A robot's teaching pointer needs a foot to hold it on the tool axis. The same foot clamps a camera bracket against the robot's tool face. The datum is the bracket's lower face; up is toward the robot.

- Bracket: 3.42 mm thick, centre hole Ø31.8. Above it the tool face has a Ø31.5 recess, 6 mm deep, which must centre the foot.
- Four M6 threads, 7.5 mm deep, in the tool face: 50 mm circle, from 45°. The screws must stay tight for years.
- A Ø6 pin stands 1.6 mm below the datum at radius 25 mm, 180°.
- Pointer stem: Ø9.09, pressed in from below. It ends at the recess's floor, and a Ø14 retaining clip, 0.9 mm thick, sits in its groove on top of the foot.
- A 20 N sideways knock acts 96 mm below the datum.
- Light and harmless to workpieces; 3,000 a year.

Acetal is light, turns cleanly and does not mark a workpiece, but it creeps under a tight screw. The four holes are therefore Ø9 with a Ø10.5 counterbore, 5 mm deep, to take headed steel sleeves that carry the screw load.

The foot is a Ø63 disc, 10 mm thick. Its screw heads bear 4 mm above the lower face and stand 2 mm out of it, so M6 × 16 screws reach 6.6 mm into the tool face without bottoming.

A Ø31.4 pilot, 6 mm high, passes through the bracket and enters the recess by 2.6 mm. It centres the foot on the tool face itself, whatever the bracket's position. A blind Ø6.2 hole clears the pin.

The Ø9 bore runs through disc and pilot, 16 mm in all, and grips the stem by 0.09 mm. A 20 N knock puts 20 × 94 = 1,880 N·mm into it, or about 6 × 1,880/(9 × 16²) = 5 MPa at the bore's ends. The grip eases as the acetal creeps, so it is the clip that keeps the pointer from dropping out; above the pilot it has 6 - 2.6 = 3.4 mm of room in the recess.

CAD program (CadQuery, mm):

```python
"""Pointer foot."""

import cadquery as cq

CAP_HEAD = {2: 3.8, 2.5: 4.5, 3: 5.5, 4: 7, 6: 10}  # ISO 4762
SMALL_R = 31.5
TOOL_CIRCLE = 50
TOOL_RECESS = 31.5
TOOL_PIN = 6
FOOT = 10
FOOT_PILOT = 6
FOOT_SINK = 4
LIMITER_D = 9
LIMITER_HEAD = 1
POINTER_SEAT = 9


def blind_hole(d, depth):
    """Down from the origin, ending in the drill's point."""
    return (
        cq.Workplane("XZ")
        .polyline([(0, 0), (d / 2, 0), (d / 2, -depth), (0, -depth - 0.3 * d)])
        .close()
        .revolve(360, (0, 0, 0), (0, 1, 0))
    )


def make_pointer_foot():
    """z = 0 is the face that bears on the bracket."""
    pilot = TOOL_RECESS / 2 - 0.05
    foot = (
        cq.Workplane("XY")
        .circle(SMALL_R)
        .extrude(-FOOT)
        .edges("%CIRCLE")
        .chamfer(0.5)
        .faces(">Z")
        .workplane()
        .circle(pilot)
        .extrude(FOOT_PILOT)
        .faces(">Z")
        .edges()
        .chamfer(0.5)
        .faces(">Z")
        .workplane()
        .hole(POINTER_SEAT)
        .faces("<Z")
        .edges(cq.selectors.RadiusNthSelector(0))
        .chamfer(0.3)
    )
    foot = (
        foot.faces("<Z")
        .workplane(origin=(0, 0, -FOOT))
        .polarArray(TOOL_CIRCLE / 2, 45, 360, 4)
        .cboreHole(LIMITER_D, CAP_HEAD[6] + 0.5, FOOT_SINK + LIMITER_HEAD)
    )
    return foot.cut(blind_hole(TOOL_PIN + 0.2, 4).translate((-TOOL_CIRCLE / 2, 0, 0)))


result = make_pointer_foot()
```
